Inside a servo case, this deck holds motor, gears and potentiometer in line. From the underside (z) and mid-length (y): the motor's face is at z 23.4, y -10, with a 6 x 1 mm boss, M1.6 threads at x ±6 and a 4.98 mm pinion up to z 27.1. The pinion drives a 14.22 mm wheel at y -1, z 25.85. Above the pinion a 2 mm pin carries a hat-shaped gear, bore 8.5, running on a face at z 30.7. A 10 x 3 mm bearing (70 N) sits at y 10, z 22.5, over a potentiometer with its flange at z 20.8, a 5 x 1.4 mm boss above that round its shaft, and screws at x ±6.6; a 3.6 x 1.6 mm bush sits at y -1, z 24.2. The deck rests on a ledge at z 19.6 (the 1.4 mm wall round the motor's 17.05 mm seat, and the end wall from y 17.45 outward), between 4.08 mm posts at (±7.5, ±17.7), and keeps a board down at z 3.2. The top case must be guided on at (±7.6, 3.5). Make 20,000 yearly.

The seats of motor, bearing, bush and pin set the gear centres, so they belong in one piece. Moulded PA6-GF30 gives them without machining.

The plate is 17 x 36.2 x 1.5 mm. Its corners are cut about 0.02 mm tight a side on the posts, which take the side loads. Feet 1.1 mm thick reach down to the ledge.

A tower, 8 mm across, stands over the pinion and leaves 0.25 mm inside the hat gear. It is cut flat 1.8 mm from its axis, so that the 14.22 mm wheel reaches the pinion through the open side, about 0.5 mm clear of the tower's walls. Its solid top holds the pin 2.5 mm deep.

The bearing's housing has twelve crush ribs, and a relief 8.6 mm across in its floor, so that only the outer ring touches. Two bosses beside it take the potentiometer's screws. Two legs at the output end hold the board down, and two 1.3 mm dowels guide the top case on.

The model, in CadQuery:

```python
"""Gear deck."""

from math import radians, sqrt, tan
import cadquery as cq

DRAFT = 0.6
UPPER_SEAM = 20.4
REBATE = 0.8
LEAD_IN = 0.3
OUTPUT_Y = 10
CENTRE_Y = OUTPUT_Y - 11
MOTOR_Y = CENTRE_Y - 9
SCREW_X, SCREW_Y = 7.5, 17.7
SCREW_BOSS_D = 4
RIB_T = 1
CRUSH_RIBS, CRUSH_R, CRUSH_PRESS, CRUSH_ROOM = 12, 0.6, 0.1, 0.1  # ribs that grip each bearing; press and room on the diameter
SEAT_D = 17.05
SEAT_WALL = 1.4
BOARD_Z = 2.4
BOARD_T = 0.8
MOTOR_BOSS_D = 6
MOTOR_SCREW_X = 6
DECK_Z, DECK_T, DECK_W, DECK_L = 23.4, 1.5, 17, 37
DECK_TOP = DECK_Z + DECK_T
TOWER_D, TOWER_FLAT, TOWER_ROOF, TOWER_TOP = 8, 1.8, 27.4, 30.7  # carries the hat gear over the motor pinion
HOUSING_D, HOUSING_RELIEF_D, HOUSING_RELIEF = 12.8, 8.6, 0.2  # holds the lower bearing in the plane of the plate
WAIST_X, WAIST_Y = 7.6, 4.5  # four places between the wheels, counted from the centre pin, where the top case bears on the deck
DOWEL_D = 1.3
DOWEL_L = 2.5
DOWELS = [(k * WAIST_X, CENTRE_Y + WAIST_Y) for k in (-1, 1)]
POST_PRESS = 0.02
GATE_ROOM = 0.8  # the deck ends this much short at the motor, so that its gate's stub clears the top case
FOOT_T, LEG_X, LEG_Y, LEG_W, LEG_T = 1.1, 3.8, 16.45, 2.2, 1.8  # feet on the middle case, and two legs down to the board
SPOT_D, SPOT_DEPTH = 3.6, 0.2  # under the heads of the motor screws
PIN_D = 2
HAT_PIN_FOOT = 2.5
BUSH_L = 1.6
BUSH_SEAT = 3.57
BUSH_BOSS_D = 5.6
LOW_BUSH_Z = 24.2
HAT_PIN_Z = TOWER_TOP - HAT_PIN_FOOT
POT_SCREW_X = 6.6
POT_BUSH_D = 5
POT_Z = 20.8
SMALL_SCREW = 1.6
POT_PILOT = 1.4
POT_BOSS_D = 3.4
PRESS = 0.02
BEARING_D = 10
BEARING_B = 3
LOW_BEARING_Z = 22.5
MOTOR_SCREWS = [(-MOTOR_SCREW_X, MOTOR_Y), (MOTOR_SCREW_X, MOTOR_Y)]
POT_SCREWS = [(-POT_SCREW_X, OUTPUT_Y), (POT_SCREW_X, OUTPUT_Y)]


def level(z, x=0, y=0):
    return cq.Workplane("XY", origin=(x, y, z))


def lean(height):
    """What the draft takes off a wall over this height."""
    return height * tan(radians(DRAFT))


def turned(*corners):
    """A round piece about the z axis, from its half section (radius, z)."""
    return cq.Workplane("XZ").polyline(corners).close().revolve(360, (0, 0), (0, 1))


def mouth(d, z, way, size=LEAD_IN):
    """The lead-in cone of a hole that starts at z and runs up (1) or down (-1)."""
    end = z + way * (size + 0.1)
    return turned((0, z), (d / 2 + size, z), (d / 2 - 0.1, end), (0, end))


def corner_posts(d):
    """Four posts of this diameter round the case screws, each filled out into its corner."""
    reach = 2
    return (
        level(DECK_Z)
        .rarray(2 * SCREW_X + reach, 2 * SCREW_Y + reach, 2, 2)
        .rect(d + reach, d + reach)
        .extrude(DECK_T)
        .edges("|Z")
        .fillet(d / 2)
    )


def ribbed_seat(d, depth, ribs=CRUSH_RIBS, press=CRUSH_PRESS, room=CRUSH_ROOM, lead_in=LEAD_IN):
    """The room for a round piece that enters at z = 0 and goes up, or down if the depth is negative, between crush ribs."""
    crush = level(0).polarArray((d - press) / 2 + CRUSH_R, 90, 360, ribs).circle(CRUSH_R).extrude(depth)
    return (
        level(0)
        .circle((d + room) / 2)
        .extrude(depth)
        .cut(crush)
        .union(mouth(d - press, 0, 1 if depth > 0 else -1, lead_in))
    )


def deck_skin():
    """The gear deck without its holes. It stands on the wall of the motor seat and on the end wall of the middle case."""
    floor, ring = UPPER_SEAM - REBATE, SEAT_D / 2 + SEAT_WALL
    drop = floor - DECK_Z
    deck = (
        level(DECK_Z, y=GATE_ROOM / 2)
        .rect(DECK_W, DECK_L - GATE_ROOM)
        .extrude(DECK_T)
        .cut(corner_posts(SCREW_BOSS_D + 2 * (lean(DECK_Z - floor) - POST_PRESS)))
        .faces(">Z")
        .edges()
        .chamfer(LEAD_IN)
    )
    # Feet: a crescent round the motor, and a wall across the output end
    crescent = (
        turned(
            (ring - FOOT_T, DECK_Z),
            (ring, DECK_Z),
            (ring - lean(-drop), floor),
            (ring - FOOT_T + lean(-drop), floor),
        )
        .translate((0, MOTOR_Y, 0))
        .intersect(
            level(DECK_Z, y=CENTRE_Y - WAIST_Y - 0.3 + DECK_L / 2)
            .rect(DECK_W, DECK_L)
            .extrude(drop, taper=DRAFT)
        )
    )
    wall = (
        level(DECK_Z, y=(DECK_L - FOOT_T) / 2)
        .rect(2 * LEG_X + LEG_W, FOOT_T)
        .extrude(drop, taper=DRAFT)
    )
    deck = deck.union(crescent).union(wall)
    foot_l = DECK_L / 2 - LEG_Y + LEG_T / 2
    for x in (-LEG_X, LEG_X):
        deck = deck.union(
            level(DECK_Z, x, (DECK_L - foot_l) / 2).rect(LEG_W, foot_l).extrude(drop, taper=DRAFT)
        )
    # Legs that hold the board down at the lead's end
    for x in (-LEG_X, LEG_X):
        deck = deck.union(
            level(floor, x, LEG_Y)
            .rect(LEG_W - 0.2, LEG_T - 0.1)
            .extrude(BOARD_Z + BOARD_T - floor, taper=DRAFT)
        )
    # Housing of the lower bearing, the potentiometer's screw bosses, and two ribs from foot to foot
    housing = level(DECK_Z, y=OUTPUT_Y).circle(HOUSING_D / 2)
    deck = deck.union(housing.extrude(POT_Z - DECK_Z, taper=DRAFT))
    deck = deck.union(
        level(DECK_Z, y=OUTPUT_Y).circle(HOUSING_D / 2).extrude(LOW_BEARING_Z + BEARING_B - DECK_Z)
    )
    for x, y in POT_SCREWS:
        deck = deck.union(
            level(DECK_Z, x, y).circle(POT_BOSS_D / 2).extrude(POT_Z - DECK_Z, taper=DRAFT)
        )
    rib_l, stub_l = OUTPUT_Y - CENTRE_Y, LEG_Y - OUTPUT_Y - 2.5
    for x in (-LEG_X, LEG_X):
        deck = deck.union(
            level(DECK_Z, x, CENTRE_Y - 0.4 + rib_l / 2).rect(RIB_T, rib_l).extrude(POT_Z + 0.2 - DECK_Z)
        ).union(
            level(DECK_Z, x, LEG_Y - stub_l / 2).rect(LEG_W - 0.2, stub_l).extrude(POT_Z + 0.2 - DECK_Z)
        )
    # Tower over the motor pinion, open toward gear 1
    half = sqrt((TOWER_D / 2) ** 2 - TOWER_FLAT**2)
    tower = (
        level(DECK_TOP, y=MOTOR_Y)
        .moveTo(-half, TOWER_FLAT)
        .threePointArc((0, -TOWER_D / 2), (half, TOWER_FLAT))
        .close()
        .extrude(TOWER_TOP - DECK_TOP, taper=DRAFT)
    )
    bush_boss = (
        level(DECK_TOP, y=CENTRE_Y)
        .circle(BUSH_BOSS_D / 2)
        .extrude(LOW_BUSH_Z + BUSH_L - 0.2 - DECK_TOP)
    )
    deck = deck.union(tower).union(bush_boss)
    for x, y in DOWELS:
        deck = deck.union(
            level(DECK_Z, x, y)
            .circle(DOWEL_D / 2)
            .extrude(DECK_T + DOWEL_L)
            .faces(">Z")
            .edges()
            .chamfer(0.2)
        )
    return deck


def deck_room():
    """The holes that enter the deck from below."""
    motor = turned(
        (0, DECK_Z),
        (MOTOR_BOSS_D / 2 + 0.05, DECK_Z),
        (MOTOR_BOSS_D / 2, TOWER_ROOF),
        (0, TOWER_ROOF),
    ).union(mouth(MOTOR_BOSS_D + 0.1, DECK_Z, 1))
    screws = level(DECK_Z).pushPoints(MOTOR_SCREWS).circle(SMALL_SCREW / 2 + 0.1).extrude(DECK_T)
    bush = (
        level(POT_Z)
        .circle(POT_BUSH_D / 2 + 0.03)
        .extrude(LOW_BEARING_Z - HOUSING_RELIEF - POT_Z)
        .union(mouth(POT_BUSH_D + 0.06, POT_Z, 1))
    )
    pilot = turned(
        (0, POT_Z),
        (POT_PILOT / 2, POT_Z),
        (POT_PILOT / 2 - lean(DECK_TOP - POT_Z), DECK_TOP - 0.4),
        (0, DECK_TOP - 0.4),
    ).union(mouth(POT_PILOT, POT_Z, 1, 0.2))
    room = motor.translate((0, MOTOR_Y, 0)).union(screws).union(bush.translate((0, OUTPUT_Y, 0)))
    for x, y in POT_SCREWS:
        room = room.union(pilot.translate((x, y, 0)))
    return room


def deck_pocket():
    """The lower bearing's seat. Its floor touches the outer ring only."""
    relief = level(LOW_BEARING_Z, y=OUTPUT_Y).circle(HOUSING_RELIEF_D / 2).extrude(-HOUSING_RELIEF)
    return (
        ribbed_seat(BEARING_D, -BEARING_B)
        .translate((0, OUTPUT_Y, LOW_BEARING_Z + BEARING_B))
        .union(relief)
    )


bush_seat = level(LOW_BUSH_Z, y=CENTRE_Y).circle(BUSH_SEAT / 2).extrude(BUSH_L)
spots = level(DECK_TOP - SPOT_DEPTH).pushPoints(MOTOR_SCREWS).circle(SPOT_D / 2).extrude(SPOT_DEPTH)
hat_pin = level(HAT_PIN_Z, y=MOTOR_Y).circle((PIN_D - PRESS) / 2).extrude(HAT_PIN_FOOT)

result = (
    deck_skin()
    .cut(deck_room())
    .cut(deck_pocket())
    .cut(bush_seat)
    .cut(mouth(BUSH_SEAT, LOW_BUSH_Z + BUSH_L - 0.2, -1).translate((0, CENTRE_Y, 0)))
    .cut(spots)
    .cut(hat_pin)
    .cut(mouth(PIN_D - PRESS, TOWER_TOP, -1).translate((0, MOTOR_Y, 0)))
)
```
